A hydraulic pump in a portable rebar bender draws 45 cm³/s of oil from its reservoir, and this part must keep out chips and seal scraps that could block oil holes of 1.6 mm. It lies across the ends of four pump lugs, in a 68 mm bore and round a shaft whose eccentric end, pushed through on assembly, sweeps 15 mm; on the same axis the lugs leave a 24 mm opening, and their inlet mouths, each 10 mm wide, reach from 15.5 to 28.5 mm from the centre. The end of a tube, 24.6 mm inside, stands 0.7 mm above the lugs, and a floating piston can come to rest on the part with up to 280 N; we build 3,000 tools a year, and the part stays in mineral oil at up to 70 °C.

What matters is that nothing coarse gets by, through the part or round it. The slots are 0.6 mm wide, well under the 1.6 mm oil holes. The disc is 67.7 mm across, which leaves 0.15 mm at the bore, and 0.5 mm thick, which leaves 0.2 mm under the tube. Both gaps are narrower than a slot. Finer grit still passes.

There are 48 radial slots, from 16 to 30 mm from the centre. At mid-length they stand 3 mm apart, so at least three lie over each 10 mm mouth however the disc is turned. It needs no locating feature. Even at the slots' inner ends 1.5 mm of metal remains between them, to carry the piston.

The 21 mm hole clears even the shaft's eccentric end by 3 mm, and its edge still reaches inside both the lugs' opening and the tube's end.

Laser cutting 304 sheet makes the narrow slots without a fine-toothed punch, and the stainless edges need no coating that could flake into the oil.

The model, in FreeCAD:

```python
"""Inlet screen."""

import FreeCAD as App
import Part
from FreeCAD import Vector

PILOT_D = 68
SCREEN_T, SCREEN_RING, SCREEN_SLOTS = 0.5, (21, PILOT_D - 0.3), (48, 16, 30, 0.6)  # count, from and to which radius, width

inner_d, outer_d = SCREEN_RING
screen = Part.makeCylinder(outer_d / 2, SCREEN_T).cut(Part.makeCylinder(inner_d / 2, SCREEN_T))

count, inner, outer, width = SCREEN_SLOTS
slot = Part.makeBox(outer - inner, width, SCREEN_T, Vector(inner, -width / 2, 0))
slots = [slot.rotated(Vector(0, 0, 0), Vector(0, 0, 1), k * 360 / count) for k in range(count)]
screen = screen.cut(slots)

result = screen
Part.show(result)
```
